- Keeps water and clippings out of the gap between a mower's fixed housing and its cutter motor's cup, which moves up and down.
- Heights above the ground in mm, all on one axis.
- Fixed collar: 92 diameter, z 111 to 119.
- Cup: a groove of 71.3 diameter, 7 wide. Its lower edge moves from z 40.5 to 80.5 with the cutting height, and to 95.5 on bumps.
- Clamps 5 wide close on both ends.
- Round its upper end is a well of 119 diameter, z 100 to 119.
- The cutter weighs 8 N and must sink by that weight alone, so this part may hold back less than half.
- Hose jets, sap and sun from below the deck, and grease from the cup's guide inside; 20,000 a year.

The cutter has only 8 N to pull with, so the rubber must unfold and not stretch. Four folds between 43.5 and 55 mm inner radius hold about 110 mm of wall, while the lowest cut needs 63. With a 1 mm wall I estimate that the bellows then holds back a third of the cutter's weight. Sharp folds of that depth would be nearly 3 mm thick at each tip, and the notch in it would open whenever the cutter sinks, so the rubber would tear there. Each bend is therefore rounded to 0.5 mm in the notch and 1.5 mm on its back, which keeps the wall at 1 mm; the notches beside the cuffs are rounded to 0.5 mm too. The walls aim at 39 and 56.5 mm, beyond the bends: with corners at 43.5 and 55 mm, rounding would leave the folds only 8 mm deep and more than twice as stiff, and the bellows would hold back over half the weight.

EPDM stays supple outdoors, but mineral grease swells it, so the cup's guide must get silicone grease. Each end is a plain cuff, moulded 0.1 mm tight on the radius. The lower one fills the cup's groove, which keeps it from slipping, and the upper one covers the collar. Both leave room for a 5 mm clamp.

The folds are 113 mm across, so they clear the well's wall by 3 mm; most of them hang below the well until the cutter rises. At the very top of a bump only 7.5 mm remains between the cuffs for eight layers, so they must spread sideways there, which needs a test. The mould has two side halves round a core, from which the rubber is stripped.

CAD program (build123d, mm):

```python
"""Bellows."""

import math
from build123d import *

CUT = 45
CUP_R = 36
CUP_FLOOR = 19
WELL_TOP = 119
COLLAR_R = 46
BELLOWS_WALL, CUFF, FOLDS, FOLD_R = 1, 7, 4, (39, 56.5)  # at the lowest cut it pulls with about a third of the cutter's weight
BEND_R = (1.5, 0.5)  # of the inner and outer bends, on the inner face; FOLD_R is where the walls would meet beyond them
CUFF_Z, CUFF_SEAT = CUP_FLOOR + 1.5, 0.35  # the lower cuff lies in a groove of the cup


def shifted(corners, inset):
    """An outline of corners (x, y, radius) moved inward."""
    points = [Vector(c[0], c[1]) for c in corners]
    turn = math.copysign(1, sum(a.cross(b).Z for a, b in zip(points, points[1:] + points[:1])))
    out = []
    for before, here, after, corner in zip(points[-1:] + points[:-1], points, points[1:] + points[:1], corners):
        a, b = (here - before).normalized(), (after - here).normalized()
        spot = here + Vector(0, 0, turn).cross(a + b) * (inset / (1 + a.dot(b)))
        r = corner[2] if len(corner) > 2 else 0
        out.append((spot.X, spot.Y, r and max(r - inset * turn * math.copysign(1, a.cross(b).Z), 0.4)))
    return out


def ring(corners):
    """The outline as a wire with round corners."""
    corners = shifted(corners, 0)
    points, bends, edges = [Vector(x, y) for x, y, _ in corners], [], []
    for before, here, after, (_, _, r) in zip(points[-1:] + points[:-1], points, points[1:] + points[:1], corners):
        a, b = (before - here).normalized(), (after - here).normalized()
        half = math.acos(a.dot(b)) / 2
        start, end = here + a * (r / math.tan(half)), here + b * (r / math.tan(half))
        bends.append((start, r and Edge.make_three_point_arc(start, here + (a + b).normalized() * (r / math.sin(half) - r), end), end))
    for (_, curve, end), (start, _, _) in zip(bends, bends[1:] + bends[:1]):
        edges += [curve] * bool(curve) + [Edge.make_line(end, start)]
    return Wire(edges)


def bellows_line():
    """The bellows' inner face, as it sits at the height of cut."""
    z0, z1, cup = CUT + CUFF_Z, WELL_TOP - 0.5, CUP_R - CUFF_SEAT - 0.1
    a, b = z0 + CUFF, z1 - CUFF - 1.5
    zigzag = [(FOLD_R[k % 2], a + 2 + (b - a - 2) * k / (2 * FOLDS), BEND_R[k % 2]) for k in range(1, 2 * FOLDS)]
    return [(cup, z0), (cup, a), *zigzag, (COLLAR_R - 0.1, b), (COLLAR_R - 0.1, z1)]


line = bellows_line()
outside = shifted([*line, (0, line[-1][1]), (0, line[0][1])], -BELLOWS_WALL)[:-2]
outside[0], outside[-1] = (outside[0][0], line[0][1]), (outside[-1][0], line[-1][1])
outside[1], outside[-2] = [(*outside[k][:2], BEND_R[1]) for k in (1, -2)]  # the notches beside the cuffs
with BuildPart() as bellows:
    with BuildSketch(Plane.XZ):
        add(Face(ring([*outside, *line[::-1]])))
    revolve(axis=Axis.Z)

result = bellows.part
```
